A small vane pump on the front of our vacuum pump moves its oil, an estimated 0.5 litre a minute. You design the body; a flat iron plate closes its back. Datum: shaft axis, y up, seen from the front.

The steel shaft end stands 5.9 mm out of the plate, 12.92 mm across, and turns anticlockwise at 1,450 rpm. One loose vane, 14.75 mm long, 3.94 thick and 5.9 high, with fully rounded ends, slides right through it.

Suction is on the left; the plate has a relief notch at (−6.5, 3). Delivery, at up to 2.6 bar, goes to holes at (36, 8) and (45, −3). The plate takes M4 screws at (−5, −37), (−16, 12) and (33, −5), and 4 mm dowels at (−3, −24) and (44, 12).

Keep clear of 10 mm screw heads at (±24, 42) and (±32, −35), and a 12 mm tube at (30, 26.5). The oil may sink to 3 mm above the shaft. A strainer disc, 9.9×2, guards the intake. Make 4,000 yearly.

Nearly all the work is in one flat face, so the body is milled from iron bar, 11 mm thick, with every channel and inside corner as round as its cutter. Iron keeps its clearances beside the steel shaft and the iron plate.

- **Chamber:** 15 mm across, 6 deep, centred 0.98 mm below the shaft. The shaft end clears it by 7.5 − 0.98 − 6.46 = 0.06 mm at the top, which parts suction from delivery. Across the shaft the chamber measures 14.87 to 15 mm. It is tightest when the vane lies level: with round ends of 1.97 mm radius there is room for 2√((7.5 − 1.97)² − 0.98²) + 3.94 = 14.82 mm, so the 14.75 mm vane never jams.
- **Intake:** at (−14, −37), 40 mm under the lowest oil level. The strainer lies in a 10 mm recess, near enough to a screw for a large washer to hold it. A channel 6 mm wide leads up from it, and one 5 mm wide across to the chamber.
- **Delivery:** a channel 5 mm wide and deep links the chamber to both holes.
- **Outline:** an L, because a full rectangle would cover the screw head at (32, −35).
- **Dowels:** they hold the 0.06 mm gap; screw holes have too much play.

The part in OpenSCAD (millimetres):

```openscad
// Oil pump body.

$fn = 96;
eps = 0.01;

DOWEL_SEAT = 6;
OIL_FEED = [36, 8];
OIL_SPILL = [45, -3];
OIL_PICKUP = [-14, -37];
OIL_BORE = 15;
OIL_OFFSET = 0.98;
OIL_DEPTH = 6;
OIL_IN = [-6.5, 3];
OIL_OUT = [6.5, 3];
OIL_BEND = [OIL_PICKUP[0], 3];
OIL_BODY = [[-24, -45], [-24, 18], [50, 18], [50, -16], [3, -16], [3, -45]];
OIL_BODY_R = 6;
OIL_BODY_T = 11;
OIL_SCREWS = [[-5, OIL_PICKUP[1]], [-16, 12], [33, -5]];
OIL_DOWELS = [[-3, -24], [44, 12]];

// Holes that go up from the bottom face.
module holes(d, depth, points) {
    for (p = points)
        translate([p[0], p[1], -eps])
            cylinder(d = d, h = depth + eps);
}

// A reamed hole, and the deeper one that is drilled first.
module reamed(d, depth, points) {
    holes(d, depth, points);
    holes(d - 0.2, depth + 1, points);
}

// A round-ended groove in the bottom face.
module groove(width, depth, start, end) {
    translate([0, 0, -eps])
        linear_extrude(depth + eps)
            hull()
                for (p = [start, end])
                    translate(p) circle(d = width);
}

// An outline with its outer and inner corners rounded.
module cornered(corners, r) {
    offset(r = -r) offset(delta = r)
        offset(r = r) offset(delta = -r)
            polygon(corners);
}

difference() {
    linear_extrude(OIL_BODY_T) cornered(OIL_BODY, OIL_BODY_R);

    holes(OIL_BORE, OIL_DEPTH, [[0, -OIL_OFFSET]]);
    reamed(4, DOWEL_SEAT + 0.5, OIL_DOWELS);

    groove(5, 5, OIL_BEND, OIL_IN);
    groove(5, 5, OIL_OUT, OIL_FEED);
    groove(5, 5, OIL_FEED, OIL_SPILL);
    groove(6, 7, OIL_PICKUP, OIL_BEND);

    holes(4.5, OIL_BODY_T + 1, OIL_SCREWS);
    holes(7, OIL_BODY_T + 1, [OIL_PICKUP]);

    // flat round the pickup, in the top face
    translate([OIL_PICKUP[0], OIL_PICKUP[1], OIL_BODY_T - 2])
        cylinder(d = 10, h = 2 + eps);
}
```
